- Stops a shaft-mounted gearmotor from turning with its output shaft.
- Datum: the output axis on the gearbox's face, in mm.
- Gearbox: four M6 threads on a 58 circle, on the two main axes.
- A 16 mm shaft and its retaining ring, 22 across, pass through the middle.
- A fixed pin at (-96, -24) carries a rubber bush of 22 outside diameter and 8 length, with a flange of 26 on the frame's side.
- The frame's wall is 24.5 from the gearbox's face.
- The motor's cooling fins stand 10 past the gearbox's face, toward the frame; they begin at x = -72, run on beyond the pin, and reach down to y = -5.7.
- Peak torque 25 N m puts 253 N on the pin; with the gearmotor's weight, take 300 N in either direction.
- Damp hall, hosed lightly.
- Needed: 4,000 a year, with no budget for a tool.

Everything this part joins lies in one plane, so a flat plate does the job, and a laser cuts it without a tool. I choose aluminium 5052, which stands up to damp air without paint.

A disc of 39.5 mm radius carries the four 6.6 mm screw holes and a 34 mm opening, wide enough for the shaft and its ring. A straight strap 31 mm wide runs from it to an eye round the 22 mm bush hole, with 4.5 mm of metal around the bush. Its upper edge, at y = -8.5, passes the motor's fins with 2.8 mm to spare. A 10 mm radius eases the inner corner between disc and strap.

Thickness is 6.35 mm. Where the strap leaves the disc, 300 N at 57 mm give 17 N m, and 17,000 / 1,017 mm³ is 17 N/mm². Strength would allow less, but the plate also has to give the 8 mm bush a seat of useful length.

CAD program (OpenSCAD, mm):

```openscad
// Torque arm. z = 0 is its face toward the frame; the face at z = ARM_T lies on the gearbox.

$fn = 96;

TORQUE_PIN = [-96, -24];
ARM_T = 6.35;
ARM_EYE_R = 15.5;
ARM_OPENING = 34;
ARM_BLEND = 10;
ARM_R = ARM_EYE_R - TORQUE_PIN[1];
BUSH_D = 22;
BOLT_R = 29;

BOLTS = [[BOLT_R, 0], [0, BOLT_R], [-BOLT_R, 0], [0, -BOLT_R]];

module outline() {
    offset(r = -ARM_BLEND) offset(delta = ARM_BLEND) union() {
        circle(r = ARM_R);
        translate(TORQUE_PIN) circle(r = ARM_EYE_R);
        translate([TORQUE_PIN[0], -ARM_R])
            square([-TORQUE_PIN[0], 2 * ARM_EYE_R]);
    }
}

module arm() {
    linear_extrude(height = ARM_T) difference() {
        outline();
        circle(d = ARM_OPENING);
        translate(TORQUE_PIN) circle(d = BUSH_D);
        for (p = BOLTS) translate(p) circle(d = 6.6);
    }
}

arm();
```
